An arm that trails a squeegee is hinged to an aluminium block by a level steel pin, 10 mm in diameter. The arm must also be able to roll 2.5 degrees each way, so that the squeegee follows the floor. I'd like you to design the piece inside the block that carries the pin and lets it roll.

Measure from the block's flat rear face. A blind round hole, 20 in diameter and 30 deep at full width, runs in square to that face, and ends in a drill's point of 118 degrees. The pin crosses the hole's axis at a depth of 15, and passes the block's sides, which are 50 apart, through wider holes of 12.2, which end the roll.

Springs press the pin toward the bottom of the hole with about 135 N. Across the hole the load can reach 500 N. The motion is slow and small, in dirty water, and nobody will grease it. One per machine, 300 a year.

The piece has to turn in a round hole while a pin goes across it, so it is a short cylinder with a cross hole. I chose acetal bar, which slides on aluminium and steel without grease and corrodes neither. Phosphor bronze doesn't rust, but in dirty water it makes the aluminium round it corrode, and the oxide can fill the play and jam the roll.

The diameter is 19.8 in the 20 hole. Acetal can swell by some 0.07 in water, which leaves a play of 0.13, enough to roll freely with some dirt about. At 19.9 only 0.03 would be left.

The length is 30.7, and the springs keep the barrel on the bottom of the hole. The pin crosses it at mid-length, so it can go in either way round. But the bottom is a cone, and the chamfered end, 9.4 in radius, sinks (10 - 9.4) × 0.6 = 0.36 into it. With a barrel 30 long the pin would lie 0.36 off the middle of its side holes. Of their play of 1.1 that would leave √(1.1² - 0.36²) = 1.04 at 25 from the axis, or 2.4 degrees of roll where 2.5 are needed. The extra 0.7 brings the pin back to a depth of 30.36 - 30.7 / 2 = 15.0, where the whole 1.1 gives 2.5 degrees; the barrel stands 0.3 out of the block. The play round the barrel costs no roll: if one end of the pin touches its side hole first, the barrel shifts until the other end touches too.

The cross hole is reamed to 10. With 500 N the pin presses on it with 500 / (10 × 19.8) = 2.5 MPa, and the barrel on the block with 500 / (19.8 × 30) = 0.8 MPa. Both are low for rocking contact in acetal. Chamfers of 0.5 at the ends help it into the hole.

The model is in build123d.

```python
"""Roll barrel."""

from functools import cache
from build123d import *

PIN_D = 10
BARREL_D = 20  # the block's hole, and its depth at full width
BARREL_L = 30
BARREL_PLAY = 0.2  # the barrel is acetal, which swells by some 0.07 in water
BARREL_SINK = 0.35  # its end sinks so far into the drill's cone


def disc(d, x=0, y=0):
    return Face(Wire.make_circle(d / 2, Plane((x, y, 0))))


def bore(places, d, depth):
    """Holes in the part being built, reaching depth to each side of their places."""
    with Locations(*places):
        Cylinder(d / 2, 2 * depth, mode=Mode.SUBTRACT)


def rod(d, z0, z1, at=Location(), mode=Mode.ADD):
    """A round feature from z0 to z1 along the Z of a place."""
    extrude(at * Pos(0, 0, z0) * disc(d), z1 - z0, mode=mode)


SIDE_VIEW = Location(Plane.YZ)


@cache
def make_roll_barrel():
    """The arm's springs keep it on the floor of its bore. Its origin is its middle, where the pin crosses, 15 in from the block's rear face; Z runs along the bore."""
    with BuildPart() as barrel:
        rod(BARREL_D - BARREL_PLAY, -BARREL_L / 2 - BARREL_SINK, BARREL_L / 2 + BARREL_SINK)
        chamfer(barrel.edges().filter_by(GeomType.CIRCLE), 0.5)
        bore([SIDE_VIEW], PIN_D, BARREL_D)
    return barrel.part


result = make_roll_barrel()
```
